This plate is the floor of a heavy-lift drone's hub; 60 are needed a year. From its centre, four arm roots 48 mm wide lie on top along the diagonals, with M4 threads at radius 142 and 178, 18 mm to each side; at worst each root pulls with 3.75 kN in the plate's plane. Other M4 threads above it are at (±70, ±140) and (±143, ±36). Leg sockets take M5 screws at x ±131.8, y ±59.5 and ±90.5, and load rods M6 at (±102.5, ±45). A live power board stands on M3 pillars at (±85, 0), (0, -91) and (0, 65). Two pack sockets, 28 x 14 mm, sit at (±25, 128) with M3 screws 18.5 mm to each side, and a 12 mm button at (128, 0). Box flanges and leg sockets lie flat underneath. The canopy above is 315 mm across its flats and 389 across its corners. Mass counts, and the shop can't cut carbon.

The plate has to be stiff, light and safe under a live board. Phenolic laminate insulates and weighs about half as much as aluminium; carbon is ruled out by the shop.

At 5 mm thick, each of a root's four screws presses on the plate with 3,750 / 4 = 940 N. Its head centres it, and its shank stands 0.25 mm clear of the 4.5 mm hole, so only the countersink bears. That offers about 15 mm², so the pressure is some 63 MPa; phenolic laminate stands over 100 MPa edgewise. Across the two inner screws of a root, about 645 mm² of plate carries the pull at 6 MPa.

The outline is a 300 mm square with its corners cut at 187 mm from the centre. That leaves a 50 mm edge under each 48 mm root and keeps the plate inside the canopy's outline.

All 24 M4 holes are countersunk from below, because box flanges and leg sockets lie flat there. The plate is therefore routed underside up, so outline, openings and countersinks come from one set-up.

CAD program (build123d, mm):

```python
"""Lower plate."""

import math
from build123d import *

ARM_Z = 608                                             # arm axes above the ground
HEADINGS = (-45, 45, 135, -135)                         # front right, rear right, rear left, front left
CLEAR = {3: 3.4, 4: 4.5, 5: 5.5, 6: 6.6}
SINK = 2.24                                             # ISO 10642 head over thread size
PLATE_T, PLATE_HALF, PLATE_CORNER = 5, 150, 187
ROOT_R = 130
ROOT_H = 44
ROOT_SCREWS = [(x, y) for x in (12, 48) for y in (-18, 18)]
DECK_LOW = ARM_Z - ROOT_H / 2
HUB_UNDER = DECK_LOW - PLATE_T
POSTS = [(x, y) for x in (-70, 70) for y in (-140, 140)]
BRACKET_X = 143
BRACKET_Y = 36
BRACKETS = [(x, y) for x in (-BRACKET_X, BRACKET_X) for y in (-BRACKET_Y, BRACKET_Y)]
TRACK = 764
SPLAY = 24
LEG_Y = 75
FOAM_D = 38
SKID_Z = FOAM_D / 2
SOCKET_SCREW_Y = 15.5
LEG_RUN = (HUB_UNDER - SKID_Z) / math.cos(math.radians(SPLAY))
SOCKET_X = TRACK / 2 - LEG_RUN * math.sin(math.radians(SPLAY))
HANGERS = [(x, y) for x in (-102.5, 102.5) for y in (-45, 45)]
POWER_SCREWS = [(-85, 0), (85, 0), (0, -91), (0, 65)]
INLET_X = 25
INLET_Y = 128
INLET = (28, 14)
INLET_EARS = 37
SWITCH_AT = (128, 0)
SWITCH_D = 12
DOWN = (Align.CENTER, Align.CENTER, Align.MAX)
SIN = lambda degrees: math.sin(math.radians(degrees))
COS = lambda degrees: math.cos(math.radians(degrees))


def outline(points, plane=Plane.XY):
    """A sketch through points; a third number rounds that corner."""
    with BuildSketch(plane) as sketch:
        with BuildLine():
            Polyline([p[:2] for p in points], close=True)
        make_face()
        for x, y, radius in (p for p in points if len(p) > 2):
            fillet(sketch.vertices().sort_by_distance((x, y, 0))[0], radius)
    return sketch.sketch


def octagon(half, corner, radius):
    """A square of that half width whose corners are cut off at that distance from the centre."""
    near = corner * math.sqrt(2) - half
    quarter = [(half, near), (near, half)]
    return outline([(x * COS(a) - y * SIN(a), x * SIN(a) + y * COS(a), radius) for a in (0, 90, 180, 270) for x, y in quarter])


def turned(spot, degrees):
    return (spot[0] * COS(degrees) - spot[1] * SIN(degrees), spot[0] * SIN(degrees) + spot[1] * COS(degrees))


def facing(at, out):
    """A place whose z points out of the work."""
    return Plane(origin=at, z_dir=out).location


def holes(places, d, depth):
    with Locations(*places):
        Cylinder(d / 2, depth, align=DOWN, mode=Mode.SUBTRACT)


def countersunk(places, m, depth):
    holes(places, CLEAR[m], depth)
    with Locations(*places):
        Cone(CLEAR[m] / 2, SINK * m / 2, (SINK * m - CLEAR[m]) / 2, align=DOWN, mode=Mode.SUBTRACT)


def on(z, spots):
    return [Pos(x, y, z) for x, y in spots]


def under(z, spots):
    return [facing((x, y, z), (0, 0, -1)) for x, y in spots]


PLATE_SCREWS = [turned((ROOT_R + x, y), h) for h in HEADINGS for x, y in ROOT_SCREWS] + POSTS + BRACKETS
SOCKET_SCREWS = [(side * SOCKET_X, side * (y + dy)) for side in (1, -1) for y in (-LEG_Y, LEG_Y) for dy in (-SOCKET_SCREW_Y, SOCKET_SCREW_Y)]
INLETS = [(-INLET_X, INLET_Y), (INLET_X, INLET_Y)]
INLET_SCREWS = [(x + side * INLET_EARS / 2, y) for x, y in INLETS for side in (-1, 1)]

with BuildPart() as plate:
    extrude(octagon(PLATE_HALF, PLATE_CORNER, 6), PLATE_T)
    with BuildSketch():
        with Locations(*INLETS):
            RectangleRounded(INLET[0] + 0.2, INLET[1] + 0.2, 3.3)
        with Locations(SWITCH_AT):
            Circle(SWITCH_D / 2 + 0.1)
    extrude(amount=PLATE_T, mode=Mode.SUBTRACT)
    countersunk(under(0, PLATE_SCREWS), 4, PLATE_T)
    for spots, m in ((SOCKET_SCREWS, 5), (HANGERS, 6), (POWER_SCREWS + INLET_SCREWS, 3)):
        holes(on(PLATE_T, spots), CLEAR[m], PLATE_T)

result = plate.part
```
